This part closes the top of a 2 t bench press: it ties two columns together and carries the upper die. Sizes in mm from the centre of its underside, on the press's axis.

1. Columns, 24 across, stand at (-41.5, 41.5) and (41.5, -41.5). Each ends in a pilot 23 across and 2.5 long, tapped M14.
2. The die holder's flange, 59.5 across, bears on the underside at the centre. It has a spigot 24 across and 2 high, tapped M10.
3. The holder pushes up with 19.6 kN; each column holds down 9.8 kN.
4. The upper die must stay in line with the ram below, so the three seats must agree closely.
5. Nothing may stand above the top face.
6. Electrolyte vapour; wiped with ethanol.
7. Quantity: 300 a year.

The plate is a beam on two supports 117.4 apart. With the whole 19.6 kN taken at its middle, the moment is 19.6 × 117.4 / 4 = 575 N m. The section there is 80 wide, 56 after the central bores, and 22 thick, so the stress stays under 130 MPa. 7075-T6 yields near 500, and it is anodised against the vapour.

The outline is a 113 square with two corners cut off, 56.5 along each side. Those corners lie away from the line between the columns, and cutting them saves about 0.2 kg.

Column seats of 23 x 2.5 and the holder's seat of 24 x 2.3 are bored in one holding, so their spacing doesn't depend on re-clamping. The spigot's seat is 0.3 deeper than the spigot, so the flange takes the load. Counterbores 14 and 10 deep sink the screw heads level with the top.

The part in FreeCAD (millimetres):

```python
"""Crosshead. The seats of both columns and of the die holder are bored in one holding."""

import FreeCAD as App
import Part
from FreeCAD import Vector

UP = Vector(0, 0, 1)
DOWN = Vector(0, 0, -1)
EDGE = 0.5  # chamfer
FINE_EDGE = 0.3
CLEARANCE = {4: 4.5, 5: 5.5, 6: 6.6, 8: 9, 10: 11, 14: 15}
COLUMN_AT = 41.5  # from the ram's axis, in x and y
COLUMNS = [(-COLUMN_AT, COLUMN_AT), (COLUMN_AT, -COLUMN_AT)]
COLUMN_RECESS = 2.5
COLUMN_RECESS_D = 23  # bored H7
HEAD_W = 113
HEAD_T = 22
COLUMN_SCREW_M = 14
COLUMN_CBORE_D = 23
COLUMN_CBORE = 14
HOLDER_SCREW_M = 10
HOLDER_CBORE_D = 18
HOLDER_CBORE = 10
SPIGOT_D = 24
SPIGOT_RECESS = 2.3


def drill(shape, at, way, *steps):
    """Cuts a stepped hole; each step is (diameter, depth)."""
    for d, depth in steps:
        shape = shape.cut(Part.makeCylinder(d / 2, depth, Vector(*at), way))
    return shape


def rims(shape, *circles):
    """The round edges at each (diameter, z)."""
    return [
        edge
        for edge in shape.Edges
        if isinstance(edge.Curve, Part.Circle)
        and any(abs(2 * edge.Curve.Radius - d) < 1e-3 and abs(edge.Curve.Center.z - z) < 1e-3 for d, z in circles)
    ]


half = HEAD_W / 2
corners = [(-half, half), (-half, 0), (0, -half), (half, -half), (half, 0), (0, half)]
outline = Part.makePolygon([Vector(x, y, 0) for x, y in corners + corners[:1]])
head = Part.Face(outline).extrude(Vector(0, 0, HEAD_T))
head = head.makeChamfer(EDGE, [e for e in head.Edges if e.BoundBox.ZLength > HEAD_T / 2])
head = head.makeChamfer(EDGE, [e for e in head.Edges if e.BoundBox.ZLength < 1e-3])
for x, y in COLUMNS:
    head = drill(head, (x, y, HEAD_T), DOWN, (COLUMN_CBORE_D, COLUMN_CBORE), (CLEARANCE[COLUMN_SCREW_M], HEAD_T))
    head = drill(head, (x, y, 0), UP, (COLUMN_RECESS_D, COLUMN_RECESS))
head = drill(head, (0, 0, HEAD_T), DOWN, (HOLDER_CBORE_D, HOLDER_CBORE), (CLEARANCE[HOLDER_SCREW_M], HEAD_T))
head = drill(head, (0, 0, 0), UP, (SPIGOT_D, SPIGOT_RECESS))
head = head.makeChamfer(
    FINE_EDGE,
    rims(head, (COLUMN_CBORE_D, HEAD_T), (HOLDER_CBORE_D, HEAD_T), (COLUMN_RECESS_D, 0), (SPIGOT_D, 0)),
)

result = head
Part.show(result)
```
